Waiters tap a robot's screen with wet fingers. This frame finishes the screen's edge and presses a seal onto it.

Measured from the screen's centre, and from the flat face of the plastic hood round it:
- touchscreen 165 × 100 mm, its glass level with the hood's face, picture 154 × 86 mm;
- hood opening 167 × 102 mm; the flat face round it measures about 206 × 132 mm;
- foam seal 165 × 100 mm outside and 159 × 91 mm inside, 1.6 mm thick, to be squeezed by 25 to 40%;
- the stub of the hood's moulding gate, up to 8 mm across and 0.5 mm high, 57 mm from the centre toward one long edge.

It should stand no more than 4 mm above the hood, catch no sleeves, and show no fixings. A worker should be able to fit it either way up. Yearly need: 1,000.

Glue holds it, so nothing shows. The frame is 200 × 126 mm, which leaves a land of 16.5 mm at the ends and 12 mm along the sides on the hood's face. Its window is 158 × 90 mm, 2 mm clear of the picture all round.

The seal sets the depth behind. A recess 1 mm deep, plus 0.1 mm of glue, squeezes the foam from 1.6 to 1.1 mm, by 31%. At 2.9 mm overall, 1.9 mm of plastic remains over the recess, thinning to 0.4 mm at the window's edge, which is chamfered too. The front edges have 1.5 mm chamfers, so sleeves and cloths slide off.

The gate's stub would hold the frame off its glue. A shallow pocket, 9 mm across and 0.7 mm deep, takes it. There is a second one opposite, so the frame fits either way up. The pockets' sides are straight down to the floor, which gives a full-sized stub 0.5 mm of room all round. Sides sloping at 45° would leave 8.2 mm at the stub's top: 0.1 mm all round, closer than a worker can place the frame.

It is moulded in ABS in a plain two-part tool, since nothing is undercut.

The model, in build123d:

```python
"""Bezel."""

from build123d import *

WALL = 3
BOND = 0.1
BEZEL = (200, 126)
BEZEL_R = 10
SCREEN_ACTIVE = (154, 86)
GATE_POCKET, BEZEL_GATE_Y = (9, 0.7), 57  # room behind the bezel for the stub of the hood's gate
GASKET_SEAT = 1
DISPLAY = (165, 100, 10)
ON_FLOOR = (Align.CENTER, Align.CENTER, Align.MIN)

d, depth = GATE_POCKET
with BuildPart() as bezel:
    with BuildSketch():
        RectangleRounded(*BEZEL, BEZEL_R)
        RectangleRounded(SCREEN_ACTIVE[0] + 4, SCREEN_ACTIVE[1] + 4, 3, mode=Mode.SUBTRACT)
    extrude(amount=WALL - BOND)
    chamfer(bezel.edges().group_by(Axis.Z)[-1], 1.5)
    with BuildSketch():  # seat of the gasket
        RectangleRounded(DISPLAY[0] + 1, DISPLAY[1] + 1, 2)
    extrude(amount=GASKET_SEAT, mode=Mode.SUBTRACT)
    with GridLocations(0, 2 * BEZEL_GATE_Y, 1, 2):
        Cylinder(d / 2, depth, align=ON_FLOOR, mode=Mode.SUBTRACT)

result = bezel.part
```
